- Front half of a motor spindle's body. It holds two shaft bearings and is clamped in a split holder: bore for 29.99 to 30.00 mm, jaws 15 mm wide. The jaws mustn't squeeze a bearing.
- From its front face: bearings 21 x 5 mm start at 8.3 and 43.3 mm, with a 20.96 mm spacer between. They enter from the front and are renewable.
- Front cap: M27x0.75, 5.3 mm deep. It clamps the outer rings rearward with 1 kN.
- Motor housing: 12 mm spigot from behind, M27x0.75 with a 27.49 x 5 mm pilot, seating at 64.3 mm. A 26 x 1 mm O-ring on the pilot seals in this part's bore.
- A shaft locknut, 16.2 mm across corners, turns right behind the second bearing.
- Bearing side loads: 111 N front, 61 N rear.
- 28 L/min of dry air must pass from the motor to the cap, around the bearings.
- Coolant outside; assembled with a thin 27 mm spanner, less than 3.5 mm thick.
- 3,000 a year.

Bearing alignment decides the layout. Both 21 mm seats open to the front, so they are ground in one holding. The part is turned from stainless 420 against coolant, then hardened so that clamping and bearing changes don't mark the ground faces.

The rear shoulder has an 18.5 mm bore: it stops the outer ring and clears the locknut. It is 2 mm thick, so 1 kN shears it at 1,000 / (π x 21 x 2) = 8 MPa.

Air bypasses each bearing through six 1.5 mm drillings. They end in 25 mm galleries, joined by a 23.5 mm duct round the spacer. At 25 mm throughout, the duct would leave 1.0 mm of wall under the 27 mm spanner flats; now it is 1.75 mm.

Flats near the front leave the jaws 18.6 mm before the second bearing. The last 12 mm is relieved to 29.9 mm, so no holder bears on the joint's 1.2 mm wall.

The model, in CadQuery:

```python
"""Front housing, standing on its front face, with z running rearward.

Names that end in _X are distances behind a plane 21.2 mm ahead of that face.
"""

from math import hypot, radians, tan
import cadquery as cq

BODY_D = 30
BODY_FLATS = 27
FRONT_X = 21.2
SEAM_X = 85.5
FRONT_FLAT_X = 43.3
FLAT_W, FLAT_FLANK = 3.5, 30
BAND_D, BAND_L = 29.9, 12  # relieved, so that a holder doesn't bear on the screwed joint
M27 = 27
RELIEF_W = 1.5
RELIEF_IN = 27.2
PILOT_BORE = 27.5
PILOT_L = 5
PILOT_MOUTH = [(M27, -PILOT_L - 1), (PILOT_BORE, -PILOT_L - 0.7), (PILOT_BORE, -0.8), (PILOT_BORE + 0.6, 0)]  # with its lead-in
EDGE = 0.2
FRONT_SEAT = 21
FRONT_W = 5
BEARING_X = 29.5
SPACER_L = 30
SPACER_X = BEARING_X + FRONT_W
SHOULDER_X = SPACER_X + SPACER_L + FRONT_W
OUTER_LAND = 18.5
FRONT_L = SEAM_X - FRONT_X
MOUTH_L, SHOULDER_Z = BEARING_X - FRONT_X - 1, SHOULDER_X - FRONT_X
BACK_Z = SHOULDER_Z + 2
GALLERY_D, GALLERY_W, DUCT_D, GALLERY_LEAD_IN, GALLERY_LAND = 25, 3, 23.5, 0.3, 1.5
GALLERY_Z, GALLERY_END = SPACER_X - FRONT_X + GALLERY_LAND, SHOULDER_Z - FRONT_W - GALLERY_LAND
DUCT = [(FRONT_SEAT, GALLERY_Z), (DUCT_D, GALLERY_Z), (DUCT_D, GALLERY_END), (FRONT_SEAT, GALLERY_END, GALLERY_LEAD_IN)]
GALLERIES = [(GALLERY_D, z, GALLERY_W) for z in (GALLERY_Z, GALLERY_END - GALLERY_W)]
AIR_HOLES, AIR_HOLE_D, AIR_HOLE_R, AIR_HOLE_ANGLE, AIR_HOLE_DEPTH = 6, 1.5, 12.1, 30, 9
FRONT_RELIEFS = [(RELIEF_IN, MOUTH_L - RELIEF_W, RELIEF_W), (FRONT_SEAT + 0.4, SHOULDER_Z - 1, 1),
                 (RELIEF_IN, BACK_Z, RELIEF_W)]
FRONT_HOUSING = ([(BODY_D, 0, EDGE), (BODY_D, FRONT_L, 0.1)],
                 [(M27, 0, EDGE), (M27, MOUTH_L), (FRONT_SEAT, MOUTH_L, EDGE), *DUCT, (FRONT_SEAT, SHOULDER_Z),
                  (OUTER_LAND, SHOULDER_Z), (OUTER_LAND, BACK_Z, EDGE), (M27, BACK_Z), *[(d, FRONT_L + z) for d, z in PILOT_MOUTH]])


def chamfered(section):
    """The outside and the inside of a section, with two points in place of each chamfered corner."""
    outside, inside = section
    loop, corners = outside + inside[::-1], []
    for k, (d, z, *size) in enumerate(loop):
        legs = [(p[0] - d, p[1] - z) for p in (loop[k - 1], loop[(k + 1) % len(loop)])]
        corners.append([(d + c * u / hypot(u / 2, w), z + c * w / hypot(u / 2, w)) for c in size for u, w in legs] or [(d, z)])
    return sum(corners[:len(outside)], []), sum(corners[len(outside):], [])[::-1]


def turned(section):
    outside, inside = chamfered(section)
    points = [(d / 2, z) for d, z in outside + inside[::-1]]
    return cq.Workplane("XZ").polyline(points).close().revolve(360, (0, 0, 0), (0, 1, 0))


def groove(d, z, width):
    return cq.Workplane("XY", origin=(0, 0, z)).circle(BODY_D).circle(d / 2).extrude(width)


def recess(d, z, width):
    return cq.Workplane("XY", origin=(0, 0, z)).circle(d / 2).extrude(width)


def flat(across, z, width, flank=0):
    """The notch of a spanner flat from z on; it faces +x."""
    depth = 2
    flare = depth * tan(radians(flank))
    return (
        cq.Workplane("XZ")
        .polyline([(across / 2, z), (across / 2 + depth, z - flare), (across / 2 + depth, z + width + flare),
                   (across / 2, z + width)])
        .close()
        .extrude(BODY_D / 2, both=True)
    )


def drilled(d, depth):
    """A blind hole with its drill point, down from the origin."""
    return turned(([(d, -depth), (d, 0)], [(0, -depth - 0.3 * d), (0, 0)]))


housing = turned(FRONT_HOUSING)
for sizes in FRONT_RELIEFS + GALLERIES:
    housing = housing.cut(recess(*sizes))
housing = housing.cut(groove(BAND_D, FRONT_L - BAND_L, BAND_L))

notch = flat(BODY_FLATS, FRONT_FLAT_X - FRONT_X - FLAT_W / 2, FLAT_W, flank=FLAT_FLANK)
housing = housing.cut(notch).cut(notch.rotate((0, 0, 0), (0, 0, 1), 180))

air_hole = drilled(AIR_HOLE_D, AIR_HOLE_DEPTH).val()
for z, normal in ((MOUTH_L, (0, 0, -1)), (BACK_Z, (0, 0, 1))):
    air_holes = (
        cq.Workplane(cq.Plane((0, 0, z), (1, 0, 0), normal))
        .polarArray(AIR_HOLE_R, AIR_HOLE_ANGLE, 360, AIR_HOLES)
        .eachpoint(lambda loc: air_hole.moved(loc), True)
    )
    housing = housing.cut(air_holes)

result = housing
```
